Base of a server sled that slides on edge into a chassis bay. Datum, mm: X from front face, Y from lower side, Z from floor's outer face.

- Bay 682.5 x 171.6 x 42.5; guides rub both sides.
- System board underside Z 3; M3 at (22,22) (22,76) (30,150) (510,85.8), X178/340/502 at Y14/157.6, X196/343/490 at Y48/123.6.
- Power board, same level: (545,74) (560,159) (662,82) (662,154).
- Both boards stand on M3 standoffs clinched into the floor, 5.4 across, Z0–3.
- Backplates 78x66 at X268/418, Y85.8, down to Z0.6; they enter 6.5 further back.
- Ports (Y,Z): USB 13.6x6 (162.5,9.5/18.2); RJ45 18.4x12.4 (138.3/116,11.2), 16.4x11.3 (94,8.5); D-subs (65.7/31.3,9.7); button 6.6 (9.6,8.8); lamp 3 (151,6.4).
- Latch hooks through lower wall: X4.5–15, Z11.5/28; latch stop Y7.7.
- Handle legs on floor: Y85–112, 132–164; 150 N pull, 100 N sideways.
- Wall screws M3 (X,Z): (20,32.5) (120,21) (572,23.5) (648,23.5); upper wall also (8,32.5).
- Drive carrier rests at Z21, X585/635.
- Air baffle rests at Z28; its barbs, 16 wide, catch in both walls at X410, Z23; rear frame stands behind X670.5.
- Rivets 3 mm: handle X6.5/13 at Y98.5/143.5; latch in lower wall (X,Z) (35,19.75) (43,19.75); rear frame in floor (675,20) (675,72) (675,151), in both walls (X,Z) (675,22).
- Card bracket: face X10.1, from Z18.6 up; its flange crosses the panel at Y85.8–86.6. Mezzanine blank stands on the panel at Z24.2.
- Dry indoor air; 30,000 yearly.

Nearly every hole is set by a neighbour, so the choice is how to get them all from one sheet. I take 1 mm galvanised steel from a progressive die, which suits 30,000 a year and needs no finish in dry air.

The floor and both walls are one channel. The walls are 28 mm high, where the baffle rests, and rise to 41.5 mm only over the first 26 mm. The front panel folds up from the floor, and its fold is interrupted where the handle's legs pass.

The backplates reach below the floor's inner face, so each gets a window of 86.5 x 68 mm: 1 mm of play all round plus the 6.5 mm slide. USB and network openings have at least 0.5 mm of play on each side.

Wall screws and rivets are countersunk 0.7 mm deep, so nothing rubs in the guides. Four lugs lanced from the walls, with their tops at Z 21, seat the drive carrier without extra brackets; with the sled on edge, the lower wall and the wall screws carry its weight. A small ledge folded from the panel ends at Y 7.7 and stops the latch.

The model, in CadQuery:

```python
"""Tray."""

import math
import cadquery as cq

LENGTH, WIDTH, HEIGHT = 682.5, 171.6, 42.5
MID = WIDTH / 2
T, S = 1.0, 0.8  # the tray's sheet and that of the lighter pressings
RELIEF = 1.2
SINK_D = 4.6
CLEAR_D = 3.2
WALL_H, CHEEK_L, CHEEK_H = 28, 26, 41.5
CORNER = 3  # the floor is cut back so far where two bends meet
PANEL_H, PANEL_FOOT, PANEL_STEP = 24.2, 2.7, 83
LEDGE_H, LEDGE_L, LEDGE_LIP = 18, 10, 20.5  # the lip laps the card's bracket
PANEL_VENT, PANEL_VENTS = (5.2, 2.5), (97, 20.2)
PANEL_NOTCH_Y = 151.6
TIE_SLOT, TIE_AT = (14, 1.2), (80, 16)
CHEEK_SLOT, CHEEK_SLOTS = (11, 1.5), [(10, 13), (10, 21)]
SPARE_SCREW = (152, 22.5)
LUG_X, LUG_Z, LUG_IN = (585, 635), (16, 21), 4.2  # lanced from both walls; the drive carrier seats on them
FLOAT = 0.5  # round the ports in the panel and the screws in the system board
USB_Y, USB_Z, USB_NOSE = 162.5, (9.5, 18.2), (13.6, 6)
LAN_Y, LAN_SIZE = (138.3, 116), (18.4, 12.4)
BMC_Y, BMC_Z, BMC_SIZE = 94, 2.8, (16.4, 11.3)
SERIAL_Y, VIDEO_Y, DSUB_Z, JACK_SCREWS = 65.7, 31.3, 9.7, 25  # D-sub shell size E
DSUB_HOLE = (15, 10.2)
JACK_HOLE_D = 3.6
LAMP_AT, LAMP_D = (151, 6.4), 3
BUTTON_AT = (9.6, 8.8)
BUTTON_D = 6.6
HANDLE_LEGS = [(85, 112), (132, 155)]
LEG_HEEL = (7.5, 164)  # widens the upper leg's root as far as this X and Y
HANDLE_RIVETS = [(x, sum(leg) / 2) for leg in HANDLE_LEGS for x in (6.5, 13)]
LATCH_T, LATCH_Z = 0.9, (15.5, 24)
LATCH_R = 4 * LATCH_T
LATCH_RIVETS = (35, 43)
LATCH_ROOT = 30
LATCH_RUN_Y = 3.3
HOOK_X = (4.5, 15)
HOOK_SLOT = 3
HOOK_Z = (LATCH_Z[0] - LATCH_R - LATCH_T / 2, LATCH_Z[1] + LATCH_R + LATCH_T / 2)  # spread by the hard strip's bends
LATCH_LIFT = 7.5  # degrees, until the leaf meets the panel's ledge
LEDGE_Y = round(LATCH_RUN_Y + LATCH_T / 2 + LATCH_ROOT * math.sin(math.radians(LATCH_LIFT)), 1)
COVER_SCREWS = [(20, 32.5), (120, 21)]
MEZZ_SCREW = (8, 32.5)
BRACKET_Y = 85.8
FRAME_RIVETS, FRAME_SIDE_RIVET = [(675, y) for y in (20, 72, 151)], (675, 22)
BOARD_Z = 3
BOARD_T = 2
TOP = BOARD_Z + BOARD_T
BOARD_SCREWS = ([(22, 22), (22, 76), (30, 150), (510, MID)]  # and at both ends of each memory bank and each socket
                + [(x, y) for xs, near in (((178, 340, 502), 14), ((196, 343, 490), 48)) for x in xs for y in (near, WIDTH - near)])
STANDOFF_D = 5.4
CPU_X = (268, 418)
BACKPLATE, PORT_TRAVEL = (78, 66, 2.4), 6.5  # it lies in a window of the floor, longer by the ports' way into the panel
SNAP_X = 410
SNAP_W = 16
SNAP_Z = 23
CARRIER_SCREWS = [(572, 23.5), (648, 23.5)]
POWER_X = (538, 668)
POWER_SCREWS = [(545, 74), (560, 159)]
INLET_Y = 118
INLET_SCREWS = [(POWER_X[1] - 6, INLET_Y + side * 36) for side in (-1, 1)]
STANDOFFS = BOARD_SCREWS + POWER_SCREWS + INLET_SCREWS

# countersinks: (X, Z) in the walls, (X, Y) in the floor
LATCH_SEATS = [(x, sum(LATCH_Z) / 2) for x in LATCH_RIVETS]
WALL_SEATS = COVER_SCREWS + CARRIER_SCREWS + [FRAME_SIDE_RIVET, SPARE_SCREW]
FLOOR_SEATS = FRAME_RIVETS + HANDLE_RIVETS


def block(xs, ys, zs):
    """A box between three pairs of limits."""
    size = [abs(b - a) for a, b in (xs, ys, zs)]
    return cq.Workplane("XY", origin=(min(xs), min(ys), min(zs))).box(*size, centered=False)


def angle(workplane, foot, leg, width):
    """Sheet bent to an L, with its outer corner at the workplane's origin."""
    return (
        workplane
        .moveTo(foot, 0)
        .lineTo(2 * T, 0)
        .tangentArcPoint((-2 * T, 2 * T))
        .lineTo(0, leg)
        .lineTo(T, leg)
        .lineTo(T, 2 * T)
        .tangentArcPoint((T, -T))
        .lineTo(foot, T)
        .close()
        .extrude(width)
    )


def around(middle, size):
    return middle - size / 2, middle + size / 2


def countersinks(body, plane, spots):
    """Countersunk holes through one sheet, from the plane against its normal."""
    return (
        body.copyWorkplane(cq.Workplane(plane))
        .pushPoints(spots)
        .cskHole(CLEAR_D, SINK_D, 90, depth=T)
    )


step = PANEL_STEP - RELIEF

# floor and side walls
inside = block((0, LENGTH), (T, WIDTH - T), (T, CHEEK_H)).edges("|X and <Z").fillet(T)
tray = (
    block((0, LENGTH), (0, WIDTH), (0, CHEEK_H))
    .edges("|X and <Z").fillet(2 * T)
    .cut(inside)
    .cut(block((CHEEK_L, LENGTH), (0, WIDTH), (WALL_H, HEIGHT)))
    .cut(block((0, CORNER), (0, WIDTH), (0, PANEL_FOOT)))
    .cut(block((0, T + 0.2), (MID, WIDTH), (0, HEIGHT)))
)

# front panel, folded up from the floor; the handle's legs pass through gaps in the fold
tray = tray.union(
    angle(cq.Workplane("XZ", origin=(0, WIDTH - CORNER, 0)), CORNER, PANEL_FOOT, WIDTH - 2 * CORNER)
)
for low, high in (HANDLE_LEGS[0], (HANDLE_LEGS[1][0], LEG_HEEL[1])):
    tray = tray.cut(block((0, CORNER), (low - 0.5, high + 0.5), (0, PANEL_FOOT)))
tray = (
    tray
    .union(block((0, T), (T + 0.3, step), (PANEL_FOOT, LATCH_Z[0] - 0.5)))
    .union(block((0, T), (step, PANEL_STEP), (PANEL_FOOT, LEDGE_H - 2.5 * T)))
    .union(block((0, T), (PANEL_STEP, WIDTH), (PANEL_FOOT, PANEL_H)))
    .cut(block((0, T), (PANEL_STEP, BRACKET_Y + S + FLOAT), (LEDGE_H, PANEL_H)))  # passes the flange of a card's bracket
)
ledge = (
    cq.Workplane("XZ", origin=(0, step, 0))
    .moveTo(0, PANEL_FOOT)
    .lineTo(0, LEDGE_H - 2 * T)
    .tangentArcPoint((2 * T, 2 * T))
    .lineTo(LEDGE_L - 2 * T, LEDGE_H)
    .tangentArcPoint((T, T))
    .lineTo(LEDGE_L - T, LEDGE_LIP)
    .lineTo(LEDGE_L, LEDGE_LIP)
    .lineTo(LEDGE_L, LEDGE_H + T)
    .tangentArcPoint((-2 * T, -2 * T))
    .lineTo(2 * T, LEDGE_H - T)
    .tangentArcPoint((-T, -T))
    .lineTo(T, PANEL_FOOT)
    .close()
    .extrude(step - LEDGE_Y)
)
tray = tray.union(ledge)

# openings in the panel
tray = tray.cut(block((0, CORNER), around(BMC_Y, BMC_SIZE[0] + 2 * FLOAT), (0, BMC_Z + BMC_SIZE[1] + FLOAT)))
openings = (
    cq.Workplane("YZ")
    .pushPoints([(USB_Y, z) for z in USB_Z])
    .rect(USB_NOSE[0] + 2 * FLOAT, USB_NOSE[1] + 2 * FLOAT)
    .pushPoints([(y, TOP + LAN_SIZE[1] / 2) for y in LAN_Y])
    .rect(LAN_SIZE[0] + 2 * FLOAT, LAN_SIZE[1] + 2 * FLOAT)
    .pushPoints([(PANEL_NOTCH_Y, PANEL_H)])
    .rect(2, 3)
    .pushPoints([LAMP_AT])
    .circle((LAMP_D - 0.2) / 2 + FLOAT)
    .pushPoints([BUTTON_AT])
    .circle(BUTTON_D / 2 + FLOAT)
    .center(*PANEL_VENTS)
    .rarray(PANEL_VENT[0] + T, PANEL_VENT[1] + T, 2, 2)
    .rect(*PANEL_VENT)
    .extrude(T)
)
tray = tray.cut(openings)
for y in (SERIAL_Y, VIDEO_Y):  # each opening tapers into the holes of its jack screws
    jack, r = JACK_SCREWS / 2, JACK_HOLE_D / 2
    a, b = DSUB_HOLE[0] / 2, DSUB_HOLE[1] / 2
    dsub = (
        cq.Workplane("YZ", origin=(0, y, DSUB_Z))
        .moveTo(-jack, r)
        .lineTo(-a, b)
        .lineTo(a, b)
        .lineTo(jack, r)
        .threePointArc((jack + r, 0), (jack, -r))
        .lineTo(a, -b)
        .lineTo(-a, -b)
        .lineTo(-jack, -r)
        .threePointArc((-jack - r, 0), (-jack, r))
        .close()
        .extrude(T)
    )
    tray = tray.cut(dsub)

# openings in the side walls
for z, way in zip(HOOK_Z, (1, -1)):  # each slot takes a hook with its bend
    tray = tray.cut(
        block((HOOK_X[0] - 0.5, HOOK_X[1] + 0.5), (0, T), (z - way * LATCH_T, z + way * (HOOK_SLOT - LATCH_T)))
    )
windows = (
    cq.Workplane("XZ")
    .pushPoints([(TIE_AT[0], TIE_AT[1] + dz) for dz in (-1.5, 1.5)])
    .rect(*TIE_SLOT)
    .pushPoints([(SNAP_X, SNAP_Z - 1.8)])
    .rect(SNAP_W + 0.4, 4)
    .pushPoints([(x - 0.75, sum(LUG_Z) / 2) for x in LUG_X])
    .rect(7.5, LUG_Z[1] - LUG_Z[0] + 2 * RELIEF)
    .extrude(-WIDTH)
)
tray = tray.cut(windows)
for x in LUG_X:
    lug = angle(cq.Workplane("XY", origin=(x - T / 2, 0, LUG_Z[0])), 3 + T / 2, LUG_IN, LUG_Z[1] - LUG_Z[0])
    tray = tray.union(lug).union(lug.mirror("XZ", (0, MID, 0)))
for x, z in CHEEK_SLOTS:
    tray = tray.cut(block(around(x, CHEEK_SLOT[0]), (WIDTH - T, WIDTH), around(z, CHEEK_SLOT[1])))

# backplate windows
tray = tray.cut(
    cq.Workplane("XY")
    .pushPoints([(x + PORT_TRAVEL / 2, MID) for x in CPU_X])
    .rect(BACKPLATE[0] + PORT_TRAVEL + 2, BACKPLATE[1] + 2)
    .extrude(T)
    .edges("|Z").fillet(5)
)

# screw and rivet holes, sunk from outside
tray = countersinks(tray, cq.Plane.named("XZ"), WALL_SEATS + LATCH_SEATS)
tray = countersinks(tray, cq.Plane.named("ZX", (0, WIDTH, 0)), [(z, x) for x, z in WALL_SEATS + [MEZZ_SCREW]])
tray = countersinks(tray, cq.Plane.named("YX"), [(y, x) for x, y in FLOOR_SEATS])
tray = (
    tray.copyWorkplane(cq.Workplane("XY", origin=(0, 0, T)))
    .pushPoints(STANDOFFS)
    .hole(STANDOFF_D)
)

result = tray
```
